A ball bearing's cage is two steel rings, each 0.61 mm thick, laid face to face round the balls, and this fastener clamps them together for good through 1.3 mm holes. Measured from the hole's centre, the flat seat on each side ends 1.18 mm away, where the ball pockets begin to rise, and the cage's edges are 1.6 mm away across it. It works in grease and feels only the light pushes of the balls as the cage turns at about 710 rpm; with nine in every bearing, the line uses 900,000 a year, closed with the balls already in place.

Closing happens beside finished balls, so the metal must upset easily. Soft C10C wire does that. The first head is cold headed, and the tail is upset once the cage is closed.

The 1.2 mm shank enters the 1.3 mm hole freely and spans the 1.22 mm of sheet. Both heads are 2 mm across, so they bear on a 0.35 mm wide ring of sheet round the hole and stay 0.18 mm inside the flat seat. A larger head would soon ride up on the pocket bends.

Each head is 0.5 mm high with a rounded edge and takes about 1.3 mm of wire. That is only 1.1 wire diameters, short enough to upset in one blow without buckling.

The part in build123d (millimetres):

```python
"""Rivet."""

from build123d import *

CAGE_T = 0.61
RIVET_D = 1.2
RIVET_HEAD_D = 2
RIVET_HEAD_H = 0.5
ON_FLOOR = (Align.CENTER, Align.CENTER, Align.MIN)

with BuildPart() as rivet:
    with Locations((0, 0, CAGE_T)):
        Cylinder(RIVET_HEAD_D / 2, RIVET_HEAD_H, align=ON_FLOOR)
    fillet(rivet.edges().sort_by(Axis.Z)[-1], RIVET_HEAD_H / 2)
    mirror(about=Plane.XY)
    Cylinder(RIVET_D / 2, 2 * CAGE_T)

result = rivet.part
```
